The lid of an ion source carries its grids and lifts off for cleaning. Heights are from its seat; positions are radius and angle.
- Seat: 218 to 241.7 mm across. Round it a shell, 242 mm inside, ends at 3.5 mm. All must pass a 254 mm port.
- Two M5 button-head screws into the seat: 114.5 mm, 15° and 195°.
- Below: six M4 shoulder screws, 160 N each, 92 mm, 52.5° and every 60°, with ceramic spacers 12 mm wide and 3 mm high. Under them, at −500 V, a support of 167 mm bore and a domed grid, radius 135 mm about a centre at −116.5 mm. Keep 1 mm; shade the spacers from sputtered metal.
- Above: a ring of 166 mm bore, M4 screws at 92 mm, 15° and every 60°.
- Two handles, 125 N each: M3 at x ±38.5, y ±109.5 mm. The rear one, at y +109.5 mm, is held from below by the M3 studs of two guide pins, 6 mm wide, which enter 6.5 mm holes in the seat. Locating pin: M4, 115 mm, 270°.
- Beam: 152 mm wide.
- Vacuum; 120 a year.

One flat plate can take the grids below and the ring and handles above. It is 304L, turned from a laser-cut blank, then drilled and tapped in a jig.

The plate is 6 mm thick, which gives the upper ring's M4 screws 6 / 0.7 = 8.6 turns. The M5 heads sink into 3 mm recesses and leave 3 mm to clamp.

A 241.4 mm spigot enters the shell with 0.3 mm all round. Above it a 2 mm lip, 246 mm across, covers the shell's edge. The lip's underside is at 4 mm, 0.5 mm above the shell, so the plate always stops on its seat.

The bore is 156 mm, clear of the beam, and flares to 166 mm to meet the ring. A skirt 3 mm thick hangs 4 mm below it. It covers the spacers' full 3 mm, yet stays 2.5 mm from the support and 1.9 mm from the dome.

The front handle's screws are countersunk from below, so their heads don't hold the plate off its seat.

CAD program (CadQuery, mm):

```python
"""Front plate."""

import cadquery as cq

CLEAR = {2.5: 2.9, 3: 3.4, 4: 4.5, 5: 5.5}
SINK = {2.5: 5.6, 3: 6.72, 4: 8.96}
BODY_R = 123
WALL = 2
INNER_R = BODY_R - WALL
PLATE_T = 6
LIP_T = 2
APERTURE_R, MOUTH_R, PLATE_BEVEL = 78, 83, 4
SPIGOT_R = INNER_R - 0.3
SHADE_R, SHADE_H = 81, 4  # a skirt under the bore hides the stack spacers from the sputtering grid
PLATE_BORE = [(MOUTH_R, PLATE_T), (APERTURE_R, PLATE_T - PLATE_BEVEL), (APERTURE_R, -SHADE_H)]
PLATE_RIM = [(SHADE_R, -SHADE_H), (SHADE_R, 0), (SPIGOT_R - 0.5, 0), (SPIGOT_R, 0.5), (SPIGOT_R, PLATE_T - LIP_T),
             (BODY_R, PLATE_T - LIP_T), (BODY_R, PLATE_T)]
FRONT_ANGLES, FRONT_R = (15, 360, 2), 114.5  # angles: first, span, count
FRONT_SCREW = 5
RECESS_D = 10
RECESS_H = 3
PIN_ANGLE, PIN_R, PIN_SCREW = 270, 115, 4
BOLT_R = 92
RING_ANGLES = (15, 360, 6)
STACK_ANGLES = (52.5, 360, 6)
RING_SCREW = 4
STACK_SCREW = 4
HANDLE_SPAN = 77
HANDLE_Y = 109.5
HANDLE_SCREW = 3
FRONT_FEET, REAR_FEET = [[(x * HANDLE_SPAN / 2, y * HANDLE_Y) for x in (-1, 1)] for y in (-1, 1)]

top = cq.Workplane("XY", origin=(0, 0, PLATE_T))
underside = cq.Workplane(cq.Plane(origin=(0, 0, 0), xDir=(-1, 0, 0), normal=(0, 0, -1)))

result = (
    cq.Workplane("XZ")
    .polyline(PLATE_BORE + PLATE_RIM)
    .close()
    .revolve(360, (0, 0, 0), (0, 1, 0))
    .copyWorkplane(top)
    .polarArray(FRONT_R, *FRONT_ANGLES)
    .cboreHole(CLEAR[FRONT_SCREW], RECESS_D, RECESS_H)
    .polarArray(BOLT_R, *RING_ANGLES)
    .hole(RING_SCREW)
    .polarArray(BOLT_R, *STACK_ANGLES)
    .hole(STACK_SCREW)
    .polarArray(PIN_R, PIN_ANGLE, 360, 1)
    .hole(PIN_SCREW)
    .pushPoints(REAR_FEET)
    .hole(CLEAR[HANDLE_SCREW])
    .copyWorkplane(underside)
    .pushPoints(FRONT_FEET)
    .cskHole(CLEAR[HANDLE_SCREW], SINK[HANDLE_SCREW], 90)
)
```
